Our indoor robot turns its 2 kg head on this shaft, ±60° about a vertical axis. Five thin cable runs go up through its middle. 200 a year. Datum: the mounting plate's top face, z up, mm.

- Two bearings, 30 × 42 × 7, at z = 0.1 to 7.1 and 33.1 to 40.1. Their outer rings are held; the upper inner ring needs a shoulder above it.
- The housing's top lip, 38.8 mm in bore, ends at z = 48.
- Below: a spacer and a belt pulley of 30 mm bore down to z = −25, with an M3 set screw at z = −8.5, in front. It drives with 1 N m.
- Stops: a 4 mm pin pointing forward at z = 54 meets posts 24.5 mm from the axis, which rise to z = 56.
- Top: a fork lies on z = 79, with four M4 screws on 20.5 mm radius at 45°.

A push on the head's rim bends the shaft with 18 N m.

The cables decide the size: a 20 mm bore gives the five runs room to twist, and its ends are eased by 1 mm so that they do not chafe. With 30 mm outside, 18 N m gives under 9 MPa, so aluminium is ample. It turns quickly and keeps the neck light.

The journal is 29.98 mm throughout. The bearings and pulley slide on from below, and the inner rings are set in retaining compound. At z = 40.1 a 33 mm shoulder locates the upper ring and clears the housing's lip.

Above the lip the shaft grows to 36 mm, which gives the stop pin 8 mm of wall to be pressed into and still passes inside the stop posts. The top flange is 50 mm across and 8 mm thick, tapped M4 right through for the fork.

A milled flat, 1 mm deep, takes the pulley's set screw, so that its burr cannot jam the pulley.

CAD program (build123d, mm):

```python
"""Pan shaft."""

import math
from build123d import *

NECK_Y = 16
TOP_Z = 1140  # top of the shoulder plate
PAN_BEARING = (30, 42, 7)
PIN_FIT = 0.02
SLIP = 0.02
PAN_PIN_SIZE = (4, 32)
PAN_STACK = 40
PAN_LIP = 8
PAN_BORE = 20
PAN_TOP = 1219
PAN_PIN_Z = 1194
BELT_W = 10
PULLEY_TOP, PULLEY_HUB = TOP_Z - 5, 7


def unit(angle):
    return math.cos(math.radians(angle)), math.sin(math.radians(angle))


def around(radius, angle):
    """x and y at that radius, so many degrees from the front."""
    return radius * unit(angle)[1], -radius * unit(angle)[0]


def at(point, z=(0, 0, 1), x=None):
    return Plane(origin=point, x_dir=x, z_dir=z).location


def spots(points, z, up=1):
    """Places on a level face; up is the side that the screw's head is on."""
    return [at((x, y, z), (0, 0, up), (1, 0, 0)) for x, y in points]


def ring_of(radius, angles):
    return [around(radius, a) for a in angles]


def on(frames, places):
    return [f * p for f in frames for p in places]


def lifted(places, by):
    return [p * Pos(0, 0, by) for p in places]


def drill(places, d, origin=Location(), reach=6):
    """Holes in the piece that is being built, which stands at origin."""
    with Locations(*[origin.inverse() * p for p in places]):
        Cylinder(d / 2, 2 * reach, mode=Mode.SUBTRACT)


def turned(points):
    """The half section (radius, z) of a round piece."""
    with BuildSketch(Plane.XZ) as section:
        Polygon(*points, align=None)
    return section.sketch


NECK = Pos(0, NECK_Y)
PAN_BASE = NECK * Pos(0, 0, TOP_Z)
FORK = NECK * Pos(0, 0, PAN_TOP)
FORK_FIX = on([FORK], spots(ring_of(20.5, (45, 135, 225, 315)), 0))
PAN_PIN = NECK * at((0, -PAN_BORE / 2, PAN_PIN_Z), (0, -1, 0))
PAN_LOW = PULLEY_TOP - PULLEY_HUB - BELT_W - 3

r, bore = (PAN_BEARING[0] - SLIP) / 2, PAN_BORE / 2
low, top, stack = PAN_LOW - TOP_Z, PAN_TOP - TOP_Z, PAN_STACK + 0.1
with BuildPart() as shaft:
    revolve(turned([(bore + 1, low), (r - 0.5, low), (r, low + 0.5), (r, stack), (16.5, stack), (16.5, stack + PAN_LIP + 1), (18, stack + PAN_LIP + 1), (18, top - 8), (25, top - 8), (25, top),
                    (bore + 1, top), (bore, top - 1), (bore, low + 1)]), Axis.Z)  # the bore's ends are eased for the cables
    drill(lifted([PAN_PIN], 4), PAN_PIN_SIZE[0] - PIN_FIT, PAN_BASE, 8)
    drill(FORK_FIX, 4, PAN_BASE, 9)  # tapped
    with Locations((0, 1 - PAN_BEARING[0] / 2, PULLEY_TOP - PULLEY_HUB / 2 - TOP_Z)):
        Box(16, 2, 6.35, align=(Align.CENTER, Align.MAX, Align.CENTER), mode=Mode.SUBTRACT)  # for the pulley's set screw

result = shaft.part
```
